A six-axis arm is bolted to a wall by way of a short welded riser. This is the riser's end plate, on which the arm's foot stands. Coordinates are from the centre.

- The foot is 456 x 436 mm and 35 mm thick. Eight M20 bolts come from its side, at (±200, ±160) and (±120, ±192.5).
- Two 10 mm dowels at (160, 178) and (-160, -178) fix the foot's place. They stand 20 mm deep in this plate, held to 0.1 mm.
- On the other face a tube of 12 mm sheet is welded on. Its mid-line runs through (±68, ±172) and (±199, ±111).
- The arm can tip the joint with 9 kN m, twist it with 4.9 kN m, and weighs 5 kN.
- The foot needs a flat face after welding.
- Yearly need: 200.

The outer bolts see 9 kN m x 0.2 m / 0.218 m² = 8.3 kN each, little for an M20. But they lie some 39 mm outside the tube, so the plate has to bend to pass the load on. At 35 mm thick, an 80 mm wide strip beside a bolt sees about 20 MPa.

That thickness also lets the bolts thread straight into the plate: 32 mm of thread with a 70 mm bolt, and no nuts beside the tube.

The plate is S355, flame cut to 456 mm square with 25 mm corners, which covers the foot. Welding pulls it out of flat, so facing, tapping and the dowel holes wait until the riser is one piece. Four 9 mm holes hold it to the milling fixture. A 260 mm window is cut in the middle.

CAD program (CadQuery, mm):

```python
"""Riser head."""

import math
import cadquery as cq


def grid(us, vs):
    return tuple((u, v) for u in us for v in vs)


def corners(u, v):
    return grid((-u, u), (-v, v))


FOOT = 228
FOOT_BOLTS = corners(200, 160) + corners(120, 192.5)
FOOT_DOWELS = [(160, 178), (-160, -178)]
RISER_FLANGE = 35
RISER_WINDOW, FIXTURE_HOLES = 260, corners(140, 60)

part = (
    cq.Workplane("XY")
    .rect(2 * FOOT, 2 * FOOT)
    .extrude(RISER_FLANGE)
    .edges("|Z")
    .fillet(25)
)

# window, fixture holes and foot bolts
part = (
    part.faces(">Z")
    .workplane(origin=(0, 0, RISER_FLANGE))
    .hole(RISER_WINDOW)
    .pushPoints(FIXTURE_HOLES)
    .hole(9)
    .pushPoints(FOOT_BOLTS)
    .hole(20)
)

# dowel holes: reamed 20 deep, drilled 1 deeper, with a 140 degree point
r, drilled = 10 / 2, 20 + 1
dowel_hole = (
    cq.Workplane("XZ")
    .polyline([(0, 0), (r, 0), (r, -drilled), (0, -drilled - r / math.tan(math.radians(140 / 2)))])
    .close()
    .revolve(360, (0, 0), (0, 1))
)
for u, v in FOOT_DOWELS:
    part = part.cut(dowel_hole.translate((u, v, RISER_FLANGE)))

result = part
```
